Pupils push a flat battery pack into a small drone from behind. This is the pack's lower half. Datum: ground z 0, drone's centre, nose toward −y; mm.
- Upper half: meets it at z 15.5; two 1.7 holes, 2.5 deep, at (±4, 31).
- Pouch cell: 23 x 38 x 7.5, its long edges rounded to 1.5, centred at y 3.9, top no higher than z 19.5.
- Protection board: 21 wide, 0.8 thick, upright, rear face at y −16.6. Its socket takes four blades, 0.46 thick, at x ±1.25 and ±3.75, z 12 to 14.6, entering from the front to y −18.5. They may push it rearward with 10 N.
- Drone's bay: guides 27.1 apart, stops at y −23.5, support at z 10.3. Its 45° rails need 2.2 cut from the pack's lower edges. Key blocks at its mouth pass under these cuts and stop a pack that is upside down. A notch 2.4 wide and 0.9 deep runs rearward from (0, 27).
- Every gram counts; falls of 1 m; 60,000 a year.

The half shell is injection moulded in ABS, which glues well. The wall is 1.2 mm and the width 26.8 mm, 0.15 mm clear of each guide. Both lower edges carry the 2.2 mm bevels, where the wall is 1.0 mm.

The four contact slots are 1.1 mm wide and flare at the mouth, so blades that are slightly off still find their way. They run down through the floor, so upright steel forms them and no side slide is needed.

The blades' push goes through the board into two ribs behind its outer edges, not into the cell. The cell lies on the floor, with 0.7 mm at each side.

Two 1.5 mm pegs, 2 mm long, locate the upper half at its rear only. They stand 8 mm apart with 0.1 mm play all round, so its nose, 54.5 mm ahead, can swing 0.1 / 4 x 54.5 = 1.4 mm to either side, and the guides leave 0.15 mm. The halves are therefore glued in a nest that holds their sides flush within 0.1 mm; it is cut away at y 16.6, where the upper half's detents stand 0.55 mm proud. The floor is closed under the whole cell, 1.2 mm thick. Six windows in it would take out 6 x 6.6 x 8.8 x 1.2 mm, about 0.4 g of plastic; the price would be a cell that is bare there. That is too dear: a pencil or a pair of compasses can pierce the pouch through a window, and a pierced lithium cell can catch fire. The upper half has three windows of 16 x 8.8 mm over the cell, which bare it in the same way; its designer is asked to close them with 1.2 mm too, for another 0.5 g. Until that is done, the cell can still be pierced from above. A small tab with a pip lies in the bay's notch.

The model, in CadQuery:

```python
"""Battery bottom."""

import math
import cadquery as cq

DRAFT = 0.7
SHUT_OFF = 3  # lean of the notches and open ends at which a mould's halves shut on each other
COVE = 0.6  # radius of inside corners, about half a wall
LEAD_IN = 0.3
PEG_D = 1.5
PACK_Z = 10.3
PACK_SEAM = 15.5
PACK_WALL = 1.2
PACK_FRONT, PACK_SHOULDER, PACK_END, PACK_HALF = -23.5, 24, 35, 13.4
PACK_BEVEL = 2.2  # on its two lower edges only: upside down it stops on the key blocks at the bay's mouth
PACK_BOARD_Y = -16.6
PACK_BOARD_SIZE, PACK_PINS = (21, 7.9), ((4, 31), (-4, 31))
CONTACT_PITCH = 2.5
CONTACT_Z = 12
CONTACTS = [CONTACT_PITCH * (1.5 - k) for k in range(4)]  # x of plus, the thermistor's two, and minus


def mirrored(half):
    """The corners (x, y, radius) of a whole outline, from those with x >= 0 in anticlockwise order."""
    return [*half, *((-x, y, r) for x, y, r in reversed(half) if x)]


def oblong(x0, x1, y0, y1, radius=0):
    return [(x0, y0, radius), (x1, y0, radius), (x1, y1, radius), (x0, y1, radius)]


def outline(corners, z=0.0, inset=0.0):
    """A wire at height z through anticlockwise corners (x, y, radius), moved in by inset."""
    points, ends = [cq.Vector(x, y, 0) for x, y, _ in corners], []
    for k, point in enumerate(points):
        come = (point - points[k - 1]).normalized()
        go = (points[(k + 1) % len(points)] - point).normalized()
        turn = math.atan2(come.cross(go).z, come.dot(go))
        corner = point + cq.Vector(0, 0, 1).cross(come + go) * (inset / (1 + come.dot(go)))
        radius = corners[k][2] and max(corners[k][2] - math.copysign(1, turn) * inset, 0.2)
        run = radius * math.tan(abs(turn) / 2)
        ends.append((corner - come * run, corner + go * run, radius))
    wire = cq.Workplane("XY", origin=(0, 0, z)).moveTo(ends[-1][1].x, ends[-1][1].y)
    for start, end, radius in ends:
        wire = wire.lineTo(start.x, start.y)
        if radius:
            wire = wire.tangentArcPoint((end.x, end.y), relative=False)
    return wire.close().val()


def lean(height, angle=DRAFT):
    return abs(height) * math.tan(math.radians(angle))


def stepped(corners, *levels):
    """A solid through one outline at several (z, inset)."""
    return cq.Workplane(obj=cq.Solid.makeLoft([outline(corners, z, inset) for z, inset in levels], True))


def drafted(corners, wide, narrow, angle=DRAFT, inset=0.0):
    """A solid that has the outline at height wide and tapers toward height narrow."""
    return stepped(corners, (wide, inset), (narrow, inset + lean(wide - narrow, angle)))


def shut_off(corners, wide, narrow, true, angle=SHUT_OFF):
    """A notch or open end that has the outline at height true, and tapers from height wide toward height narrow."""
    return drafted(corners, wide, narrow, angle, -lean(wide - true, angle))


def post(x, y, d, wide, narrow, angle=DRAFT):
    """A round boss, d across at height wide, that tapers toward height narrow."""
    return cq.Workplane(obj=cq.Solid.makeCone(
        d / 2, d / 2 - lean(wide - narrow, angle), abs(narrow - wide),
        cq.Vector(x, y, wide), cq.Vector(0, 0, math.copysign(1, narrow - wide)),
    ))


def pack_bevel(inset=0.0):
    """All that lies over the battery's two bevels, moved inward by inset."""
    z = PACK_Z + PACK_BEVEL - PACK_HALF + inset * math.sqrt(2)
    return (
        cq.Workplane("XZ", origin=(0, PACK_END + 2, 0))
        .polyline([(0, z), (30, z + 30), (-30, z + 30)])
        .close()
        .extrude(PACK_END - PACK_FRONT + 4)
    )


def pack_plan(r):
    return mirrored([(6.5, PACK_FRONT, r), (PACK_HALF, PACK_FRONT + 6.9, r), (PACK_HALF, PACK_SHOULDER, r), (8, 29.5, 0.6), (9.5, PACK_END - 1.7, r), (0, PACK_END + 0.7, 24)])


def funnel(x, width, mouth, end, flare):
    """The plan of a slot along y that widens toward its mouth."""
    half = width / 2
    return [(x - half - flare, mouth - 1, 0), (x + half + flare, mouth - 1, 0), (x + half + flare, mouth, 0), (x + half, mouth + 2 * flare, 0),
            (x + half, end, 0), (x - half, end, 0), (x - half, mouth + 2 * flare, 0), (x - half - flare, mouth, 0)]


# its floor stays closed, so that nothing can pierce the cell from below
taper = lean(PACK_SEAM - PACK_Z)
room = stepped(
    pack_plan(PACK_WALL + COVE + 0.2),
    (PACK_SEAM + 1, PACK_WALL),
    (PACK_Z + PACK_WALL, PACK_WALL + taper + 0.02),
).intersect(pack_bevel(0.85 * PACK_WALL))
bottom = (
    stepped(pack_plan(1.2), (PACK_SEAM, 0), (PACK_Z + 0.4, taper), (PACK_Z, taper + 0.4))
    .intersect(pack_bevel())
    .cut(room)
)

# ribs behind the board
half = PACK_BOARD_SIZE[0] / 2
floor = PACK_Z + PACK_WALL / 2
rib = drafted(
    oblong(half - 0.9, PACK_HALF - 0.6, PACK_BOARD_Y, PACK_BOARD_Y + 1.35), floor, PACK_SEAM
).intersect(pack_bevel(0.3))
bottom = bottom.union(rib).union(rib.mirror("YZ"))

for x, y in PACK_PINS:
    bottom = bottom.union(post(x, y, 3.75, floor, PACK_SEAM))

# locate the upper half's rear; the gluing nest holds its nose
pegs = (
    cq.Workplane("XY", origin=(0, 0, PACK_SEAM))
    .pushPoints(PACK_PINS)
    .circle(PEG_D / 2)
    .extrude(2)
    .faces(">Z")
    .edges()
    .chamfer(LEAD_IN)
)
bottom = bottom.union(pegs)

bottom = bottom.union(drafted(oblong(-0.8, 0.8, PACK_END - 6, PACK_END - 1, 0.5), PACK_Z, PACK_Z - 0.5, 10))  # tab
bottom = bottom.union(post(0, PACK_END - 5, 1.9, PACK_Z, PACK_Z - 0.8, 20))  # its pip

for x in CONTACTS:
    slot = funnel(x, 1.1, PACK_FRONT, PACK_FRONT + 3.4, 0.25)
    bottom = bottom.cut(shut_off(slot, PACK_SEAM + 0.5, PACK_Z - 0.5, CONTACT_Z + 0.5))

# groove behind the slots
groove = cq.Workplane("XY", origin=(0, PACK_FRONT + 3, PACK_Z)).box(
    CONTACTS[0] - CONTACTS[-1] + 2, 1.2, 0.25, centered=(True, False, False)
)
bottom = bottom.cut(groove)

result = bottom
```
